In a toy tank, a lifting arm swings through 65° on this pin inside a plastic gear case.

Positions are x from the toy's middle plane, the same on both sides unless stated:

- The arm has a hub from 2.35 to 5.0 mm on each side, bored 1.98 mm. The pin turns with the arm.
- The left hub has an outer recess 3.4 mm across and 0.6 mm deep. The pin is put in from the left and must stop at the right depth.
- The case's bearings are 2.12 mm in diameter, effective from 5.6 to 8.4 mm, and open outward to 11 mm. The case wall begins at 5.3 mm.
- When the toy is snatched up by its camera, the arm loads the pin with 128 N, shared by the two bearings.
- Movement is slow and greased.
- One per toy, 100,000 a year.

Each bearing takes 64 N, with its middle 3.6 mm from the middle of the left hub's bore. That bends a 2 mm pin with up to 64 × 3.6 / 0.785 = 293 MPa, which cold-worked steel still bears.

The pin is cut from wire, 22 mm long, and reaches 11 mm to each side, so both bearings are filled. A plain pin could be pressed too far. One blow therefore raises a collar, 3.2 mm across and 0.6 mm thick, which begins 15.4 mm from the right end. It lands in the left hub's recess and lies level with the arm's side, so it does not rub on the case.

A knurl under the left hub makes the pin turn with the arm, and the ends that run in the bearings stay smooth. Both ends are chamfered by 0.3 mm. The pin is tumbled and nickel-plated.

CAD program (CadQuery, mm):

```python
"""Arm pivot. Knurled where it sits in the arm's left hub; the knurl is not drawn.
z = 0 is its right end, 11 mm to the right of the toy's middle plane, and z runs to the left."""

import cadquery as cq

LEAD_IN = 0.3  # chamfer at both ends
AXLE_D = 2.0
ARM_X = 5
ARM_BEARING_X = 11
ARM_COLLAR = (3.2, 0.6)
PIVOT_COLLAR_AT = ARM_BEARING_X + ARM_X - ARM_COLLAR[1]


def make_pin(d, length):
    return cq.Workplane("XY").circle(d / 2).extrude(length).faces("<Z or >Z").chamfer(LEAD_IN)


length = 2 * ARM_BEARING_X
collar = ARM_COLLAR
at = PIVOT_COLLAR_AT

result = make_pin(AXLE_D, length).union(
    cq.Workplane("XY", origin=(0, 0, at)).circle(collar[0] / 2).extrude(collar[1])
)
```
